- Holds the bush in which one end of a vehicle's steering rack slides.
- Datum: the pinion's axis; distances run outward along the rack's axis, in mm.
- Housing: aluminium block with a 38 bore on the rack's axis and an outer face at 60. The pinion's teeth reach out to 21.3.
- Rack: 24.9 in diameter, toothed on one side; the teeth travel through the part. The tie rod's joint, 32 across, is screwed against the rack's end and strikes the stop.
- Bush: bronze, bore 25, outside 32, length 20 including a flange of 39 × 3.5. The flange's outer face is the rack's end stop and must lie at 99.
- A rubber bellows with a 44 cuff, 14 wide, grips the part's outer end.
- Loads at the bush: 3 kN radial; 5.3 kN inward when the rack hits its stop.
- Packed with grease inside, wet outside.
- 100 a year.

The stop load sets the form. The joint on the rack's end pushes the bush's flange inward, so the guide needs a shoulder on the housing's face; a press fit alone could creep. I turn a 44 mm body that steps down to the 38 mm seat exactly at 60 mm. The same 44 mm takes the bellows' cuff.

The seat goes 36 mm into the block, 0.06 mm tight, with a lead-in at its tip. It ends at 24 mm, 2.7 mm clear of the pinion. The end face at 95.5 mm carries the 3.5 mm flange and so puts the stop at 99.

Inside, a 32 mm seat takes the bush, and beyond it a 28 mm bore clears the rack by 1.5 mm all round. That seat is bored with the guide held by its own 38 mm seat, which keeps the two concentric.

6061 expands with the aluminium block, so the fit holds when hot. At the shoulder, 3 kN acting 27 mm out gives only about 21 MPa.

The model, in CadQuery:

```python
"""Rack guide. Its z is the rack's axis, measured from the pinion; it is pressed into the housing, 0.06 tight."""

import cadquery as cq

RACK_HALF = 149
RACK_STROKE = 50
HOUSING_HALF = 60
GUIDE_D, GUIDE_SEAT, GUIDE_IN, GUIDE_BORE = 44, 38, 36, 28
RACK_BUSH = (32, 20, 39, 3.5)  # ISO 2795: outside, length, flange and its thickness
GUIDE_END = RACK_HALF - RACK_STROKE - RACK_BUSH[3]  # the bushes' flanges are the rack's stops


def spin(profile):
    """A body of revolution about z from (radius, z) corners."""
    return cq.Workplane("XZ").polyline(profile).close().revolve(360, (0, 0), (0, 1))


GUIDE_START, GUIDE_NECK = HOUSING_HALF - GUIDE_IN, GUIDE_END - RACK_BUSH[1]
GUIDE_OUTSIDE = [(GUIDE_SEAT / 2 - 0.6, GUIDE_START), (GUIDE_SEAT / 2 + 0.03, GUIDE_START + 1), (GUIDE_SEAT / 2 + 0.03, HOUSING_HALF), (GUIDE_D / 2, HOUSING_HALF), (GUIDE_D / 2, GUIDE_END)]

seat = RACK_BUSH[0] / 2
guide = spin([*GUIDE_OUTSIDE, (seat, GUIDE_END), (seat, GUIDE_NECK), (GUIDE_BORE / 2, GUIDE_NECK), (GUIDE_BORE / 2, GUIDE_START)])

result = guide
```
